Needed: 120 a year of the fixed half of a door hinge, for the roof of a welded steel machine frame.

The door hangs on two flat arms, one at each side, and swings through 55 degrees. Each arm turns on a shoulder screw with a 10 mm shoulder, 16 mm long, and an M8 thread 13 mm long. This part receives that thread.

- Datum: the top face and inner edge of a steel box rail, 76.2 mm wide with a 3 mm wall.
- The pivot axis is level, square to the rail, and 22.2 mm above its top.
- The arm is 12.7 mm thick. Its outer face is 28.6 mm inboard of the rail's edge, and its bush has a collar 1 mm proud of that face.
- Gas struts and door weight together put up to 400 N on each pivot, upward and to the rear.
- Indoors, painted with the frame.

The axis sits 22.2 mm above the rail, so a square bar of 44.45 mm laid on the rail has the axis at the middle of its end. I saw mild steel bar to 60 mm and weld it down; no face needs milling, and a simple jig finds the hole.

I weld the bar on with its end face 26.4 mm inboard of the rail's edge. That leaves 2.2 mm to the arm and 1.2 mm to the bush's collar. The other 33.6 mm lie on the rail for the weld.

The collar needs that room in a welded frame: the two lugs stand about 960 mm apart, and welding can easily bring them 1 mm closer. At 27.4 mm from the rail's edge the collar would have only 0.2 mm, and the collars would jam. At 26.4 mm it keeps 0.2 mm even where one lug takes up the whole millimetre. The screw's head clears the arm by 16 - 12.7 - 1 - 1.2 = 1.1 mm, so a lug may also end up 1 mm too far outboard. When the door is hung, shim rings on the shoulder, between collar and lug, take up the play, so the arm is guided sideways.

The load acts at the arm's middle, 35 mm from the rail's edge: 400 x 35 = 14 N m. In a section of 44.45³ / 6 = 14,600 mm³ that is 1 MPa. The bar is far stronger than it need be; its size comes from the pivot's height.

The M8 thread is 16 mm deep for the screw's 13 mm, and the drill runs on a little for the tap.

The part in OpenSCAD (millimetres):

```openscad
// Hinge lug. Its origin is on the pivot's axis, in the end face, 26.4 mm inboard of the rail's edge and 22.2 mm above its top; x runs outboard and z up.

$fn = 96;

PITCH = 1.25;  // M8
CORE = 6.8;
LUG = 44.45;
LUG_L = 60;
eps = 0.01;

module hole(d, depth) {
    translate([0, 0, -eps])
        cylinder(d = d, h = depth + eps);
}

// Blind threads; the tap drill runs on for three pitches.
module tapped(size, depth) {
    hole(size, depth);
    hole(CORE, depth + 3 * PITCH);
}

module hinge_lug() {
    difference() {
        translate([0, -LUG / 2, -LUG / 2])
            cube([LUG_L, LUG, LUG]);
        rotate([0, 90, 0])
            tapped(8, 16);
    }
}

hinge_lug();
```
